The stem moves a vacuum interrupter's contact and carries its 1250 A. Heights count from its seat on the contact cup, whose socket is 16 mm across and 3.1 mm deep. A hood of 0.8 mm sheet with a 28.1 mm hole ends at 0.9 mm; above it a bellows cuff, 34 mm inside and 4 mm long, must be sealed on. Closed, a plastic guide surrounds the stem from 78.1 to 120.1 mm, with a 26.12 mm bore, two opposite keys, 3.93 mm wide and 24.25 mm apart, and two flats square to the keys and just as far apart. At 159.5 mm an M12 rod screws in with 30 N·m, and a lead clamps on 24 mm diameter over 28 mm. The stem travels 14 mm, but the bellows allows 16 mm at most. Contact force is 2230 N, contact wear of 3 mm must show outside, and 0.9 kg is the limit. Yearly need: 30,000.

Oxygen-free copper carries the current in vacuum. It runs at about 2.5 A/mm² in the guide and 2.8 A/mm² at the solid root of the 24 mm end, and the whole stem weighs about 0.76 kg.

A head of 33.9 mm, 4 mm high, fits the bellows' cuff with 0.1 mm for filler, and the hood lies under it. Up to 63.1 mm the stem is 28 mm thick. The shoulder there meets the guide after 15 mm of travel, which covers the stroke and saves the bellows.

Two keyways, 4 mm wide and 1 mm deep, keep the stem from twisting the bellows. Two flats take a 24 mm spanner against the rod's torque. A spot mark on one flat, at 123.1 mm, sinks to the guide's top after 3 mm of wear.

The outer 31 mm are 24 mm across for the lead and silvered, with M12 cut 22 mm deep. The blank is cold-headed, since only the head stands out, then turned and milled.

The model, in build123d:

```python
"""Moving stem."""

from build123d import *

BRAZE_GAP = 0.1  # on the diameter
EDGE = 0.5  # chamfer on turned edges
STROKE, WEAR = 11, 3
OVERTRAVEL = 4  # 1 for the breaker's setting, 2 for its overshoot and 1 to spare
FLANGE_H = 12
NECK_H = 14
STEM_D = 26  # through the guide
SPIGOT_D, SPIGOT_H = 16, 3  # the stem's seat in the contact cup
ENVELOPE_H = 127
FOIL_T = 0.3
FIXED_CAP_H = 29
MOVING_CAP_H = 27
CAP_T = 1.2
BELLOWS_BORE = 34
BELLOWS_H = 86
CUFF_H = 4
HOOD_T = 0.8
TOP_Z = 281
BARREL_D, BARREL_H, FLATS = 24, 31, 24  # the flats take a spanner of 24
KEYWAY_W, RUNOUT_D = 4, 20  # two keyways, as deep as the flats
MARK_D, MARK_DEPTH, MARK_POINT = 2, 0.2, 0.6
ROD_D, ROD_DEPTH, ROD_DRILL, ROD_DRILL_DEPTH = 12, 22, 10.2, 28  # ISO 261 M12
STOP_D, CENTRE_ANGLE = 28, 60
GUIDE_H = 32
GUIDE_SPIGOT = 10
FIXED_CAP_Z = FLANGE_H + NECK_H
ENVELOPE_Z = FIXED_CAP_Z + FIXED_CAP_H + FOIL_T
MOVING_CAP_Z = ENVELOPE_Z + ENVELOPE_H + FOIL_T + MOVING_CAP_H
BELLOWS_Z = MOVING_CAP_Z - CAP_T - BELLOWS_H
MOVING_CUP_Z = BELLOWS_Z - HOOD_T - BRAZE_GAP
CUFF_SEAT_D, HEAD_Z = BELLOWS_BORE - BRAZE_GAP, BELLOWS_Z - MOVING_CUP_Z
STEM_H = TOP_Z - MOVING_CUP_Z
FLATS_FROM, FLATS_TO = MOVING_CAP_Z - GUIDE_SPIGOT - STROKE - OVERTRAVEL - MOVING_CUP_Z, STEM_H - BARREL_H
MARK_AT = MOVING_CAP_Z + GUIDE_H + WEAR - MOVING_CUP_Z
UP, DOWN = (Align.CENTER, Align.CENTER, Align.MIN), (Align.CENTER, Align.CENTER, Align.MAX)


def rims(part, *places):
    """The round edges at the given (diameter, height) places."""
    return [e for e in part.edges().filter_by(GeomType.CIRCLE) for d, z in places
            if abs(2 * e.radius - d) < 0.01 and (e.arc_center - Vector(0, 0, z)).length < 0.01]


spigot_d = SPIGOT_D - BRAZE_GAP
with BuildPart() as stem:
    for d, h in (STOP_D, FLATS_FROM), (STEM_D, FLATS_TO), (BARREL_D, STEM_H):
        Cylinder(d / 2, h, align=UP)
    Cylinder(spigot_d / 2, SPIGOT_H, align=DOWN)
    with Locations((0, 0, HEAD_Z)):  # a head: the bellows' cuff goes over it, the bellows shield lies under it
        Cylinder(CUFF_SEAT_D / 2, CUFF_H, align=UP)
    chamfer(rims(stem, (spigot_d, -SPIGOT_H), (CUFF_SEAT_D, HEAD_Z + CUFF_H), (STEM_D, FLATS_TO), (BARREL_D, STEM_H)), EDGE)
    with BuildSketch(Plane.XY.offset(FLATS_FROM)):
        with GridLocations(0, FLATS + STEM_D, 1, 2):
            Rectangle(STEM_D, STEM_D)
    extrude(amount=FLATS_TO - FLATS_FROM, mode=Mode.SUBTRACT)
    with BuildSketch(Plane.XZ), Locations((0, (FLATS_FROM + FLATS_TO) / 2)), GridLocations(FLATS + RUNOUT_D, 0, 2, 1):
        SlotCenterToCenter(FLATS_TO - FLATS_FROM, RUNOUT_D, rotation=90)  # keyways against twist
    extrude(amount=KEYWAY_W / 2, both=True, mode=Mode.SUBTRACT)
    with Locations((0, 0, STEM_H)):
        CounterBoreHole(ROD_DRILL / 2, ROD_D / 2, ROD_DEPTH, ROD_DRILL_DEPTH)
        CounterSinkHole(ROD_D / 2, ROD_D / 2 + EDGE, ROD_DEPTH, CENTRE_ANGLE)
    with Locations(Pos(0, -FLATS / 2, MARK_AT) * Rot(X=-90)):  # wear mark: it sinks to the guide's top
        Cylinder(MARK_D / 2, MARK_DEPTH, align=UP, mode=Mode.SUBTRACT)
        with Locations((0, 0, MARK_DEPTH)):
            Cone(MARK_D / 2, 0, MARK_POINT, align=UP, mode=Mode.SUBTRACT)

result = stem.part
```
